Fingers of a robot gripper swing on links; this one joins the gripper's frame to a finger's knuckle, with 58 mm between its two parallel pins. Datum: the lower pin, with the link upright.

Lower end: the frame lies in the middle, 25 mm wide over its bush flanges, and reaches up to 10 mm from the pin toward the link as it swings. Upper end: the knuckle, 21 mm over its flanges, reaches down up to 8 mm. Allow 0.1 mm of play a side. Both pins are 5 mm, turn in the frame's and knuckle's bushes, and are kept by screw heads outside this part.

A spring on the upper pin has a straight leg of 0.9 mm wire, parallel to the link, 3.75 mm off the middle along the pin, to the right as seen from the gripper's centre, and 3.4 mm toward that centre. Its tip is at height 42 and must be held.

Loads: 660 N pull, and 20 N sideways at the pads, 100 mm up. 8,000 a year; wet cleaning.

Frame and knuckle both sit in the middle, so the link is a double fork. It is milled from 6061-T6 block and painted, since it gets wet. The pin bores, the hole for the spring's leg and the forks' inner faces are masked, as paint there would jam the pins, keep out the leg and take up the play.

The lower fork opens 25.2 mm and is 52 mm wide outside. That spread steadies the finger: 20 N at 100 mm becomes a couple of only 2000 / 38.6 = 52 N on its prongs. The upper fork opens 21.2 mm and is 34 mm wide.

The upper fork is 12 mm deep. The knuckle needs 8 mm, and the 3.2 mm corner radius left by the cutter lies beyond that. A solid bridge from 30 to 46 mm joins the two forks.

Seen from the side the link is a plain bar, 10 mm wide with round ends. Each upper prong is 6.4 mm thick, and beside the pin the pull makes 330 / (5 × 6.4) = 10 MPa.

The pin bores are reamed to 5 mm through both prongs, so they line up. All four have 0.3 mm chamfers on the outside, which lead the pins in. Each fork's are cut at its own outer faces, 26 and 17 mm from the middle: at 26 mm for both, they would lie 9 mm outside the upper prongs and leave those bores sharp. A 1 mm hole, 4.5 mm deep in the bridge, holds the spring's leg.

The part in CadQuery (millimetres):

```python
"""Inner link."""

import cadquery as cq

FRAME = 24
PIN = 5
BUSH_PROUD = 0.5
EYE = 5
SIDE_PLAY = 0.2
LINK = 58
INNER_FORK = 12
INNER_WIDE = 52
LINK_WIDE = 34
KNUCKLE = 20
COIL_WIRE, COIL_MEAN, COIL_LENGTH, COIL_LEGS = 0.9, 6.8, 8.4, (16, 6)  # the torsion spring in each knuckle


def both_sides(points):
    """A symmetrical outline from its +x half."""
    return points + [(-x, z) for x, z in points[::-1]]


def link_side(length, width):
    """A link seen along its pins: the lower pin is at the origin, and the link stands along z."""
    return (
        cq.Workplane("YZ", origin=(0, 0, length / 2))
        .slot2D(length + 2 * EYE, 2 * EYE, 90)
        .extrude(width / 2, both=True)
    )


def fork(gap, root, mouth):
    """Half of a fork's opening, as (x, z)."""
    half = gap / 2 + BUSH_PROUD + SIDE_PLAY / 2
    return [(half, root), (half, mouth)]


INNER_PLAN = both_sides([
    *fork(FRAME, 30, -2 * EYE),
    (INNER_WIDE / 2, -2 * EYE),
    (INNER_WIDE / 2, 27),
    (LINK_WIDE / 2, 40),
    (LINK_WIDE / 2, LINK + 2 * EYE),
    *fork(KNUCKLE, LINK - INNER_FORK, LINK + 2 * EYE)[::-1],
])


def link_hole(link, width, z, d):
    """The bore for one pin, chamfered at the outer faces of its own fork."""
    for plane, x in (("YZ", width / 2), ("ZY", -width / 2)):
        link = (
            link.copyWorkplane(cq.Workplane(plane, origin=(x, 0, z)))
            .pushPoints([(0, 0)])
            .cskHole(d, d + 0.6, 90, depth=width / 2)
        )
    return link


plan = cq.Workplane("XZ").polyline(INNER_PLAN).close().extrude(2 * EYE, both=True)
# shoulders
plan = (
    plan.edges("|Y")
    .filter(lambda e: abs(e.Center().x) > 16 and 20 < e.Center().z < 50)
    .fillet(4)
)
# fork roots
plan = (
    plan.edges("|Y")
    .filter(lambda e: any(
        abs(abs(e.Center().x) - x) < 0.01 and abs(e.Center().z - z) < 0.01
        for x, z in (INNER_PLAN[0], INNER_PLAN[7])
    ))
    .fillet(3.2)
)

link = link_side(LINK, INNER_WIDE).intersect(plan)
link = link_hole(link, INNER_WIDE, 0, PIN)
link = link_hole(link, LINK_WIDE, LINK, PIN)

# takes a leg of the finger spring
result = (
    link.copyWorkplane(cq.Workplane("XY", origin=(0, 0, LINK - INNER_FORK)))
    .pushPoints([((COIL_LENGTH - COIL_WIRE) / 2, -COIL_MEAN / 2)])
    .hole(COIL_WIRE + 0.1, COIL_LEGS[0] - INNER_FORK + 0.5)
)
```
